Operators pour loose screws into a small feeder through an opening in its roof. The opening needs a cover that keeps dust out, shows how many screws are left, and comes off with one finger and no tool.

The datum is the middle of the opening, level with the roof.
- The opening is 49 front to back, between two sheet edges.
- To left and right stand the case's side sheets, 1.5 thick, with their inner faces at 55.5 from the middle.
- Each side sheet has a notch in its upper edge, 32.4 long and 3 deep, centred on the opening.
- Nothing may stand above the roof.
- Someone may press on the middle with 20 N.

Two feeders go on each machine, so 600 covers a year.

The notches can carry the cover, so it needs no hinge or screws. It is a flat sheet of tinted acrylic, clear enough to show the screws, with one small cup glued under it. Laser cutting gives the sheet's whole outline at once.

The sheet is 3 mm thick, the depth of the notches, so it lies flush with the roof. The main field is 110.4 by 48.4, with 0.3 of play on every side. A tongue 32 long on each side rests in its notch and ends flush with the case's outer face.

A 15 mm hole, 33 off the middle, takes a fingertip for lifting. Left open, it would let dust in through 177 mm², so a clear blind cup, 20 wide and 8 deep, is glued under it: a piece of acrylic tube with a 2 mm floor. The fingertip still has 9 of depth, enough to tip up a lid of 20 g, and no knob stands above the roof. The hopper's sloping sheet lies 13 below the lid there, so the cup clears it by 5. Pressed with 20 N in the middle, the sheet sees 20 × 111 / 4 / 72.6 = 7.6 MPa, which acrylic stands.

The model, in build123d:

```python
"""Feeder lid. The origin is the middle of the case's lower front edge, 110.5 in front of the opening's middle and 130 below the roof; y runs back, z up."""

from functools import cache
from build123d import *

CUT = Mode.SUBTRACT
FEEDER_HALF = 55.5
FEEDER_H = 130
LID_Y = (86, 135)
LID_T = 3
FEEDER_SIDE_T = 1.5
CUP_D, CUP_H, CUP_WALL = 20, 8, 2  # a clear cup, glued under the finger hole to keep dust out


def pair(middle, half):
    return middle - half, middle + half


def patch(us, vs, mode=Mode.ADD, r=0):
    """A rectangle between the given edges, in a sketch."""
    with Locations((sum(us) / 2, sum(vs) / 2)):
        sizes = abs(us[1] - us[0]), abs(vs[1] - vs[0])
        RectangleRounded(*sizes, r, mode=mode) if r else Rectangle(*sizes, mode=mode)


@cache
def make_feeder_lid():
    middle = sum(LID_Y) / 2
    with BuildPart() as lid:
        with BuildSketch(Plane.XY.offset(FEEDER_H)):
            patch(pair(0, FEEDER_HALF - 0.3), (LID_Y[0] + 0.3, LID_Y[1] - 0.3))
            patch(pair(0, FEEDER_HALF + FEEDER_SIDE_T), pair(middle, 16))
            with Locations((33, middle)):
                Circle(7.5, mode=CUT)
        extrude(amount=-LID_T)
        with Locations((33, middle, FEEDER_H - LID_T)):
            Cylinder(CUP_D / 2, CUP_H, align=(Align.CENTER, Align.CENTER, Align.MAX))
            Cylinder(CUP_D / 2 - CUP_WALL, CUP_H - CUP_WALL, align=(Align.CENTER, Align.CENTER, Align.MAX), mode=CUT)
    return lid.part


result = make_feeder_lid()
```
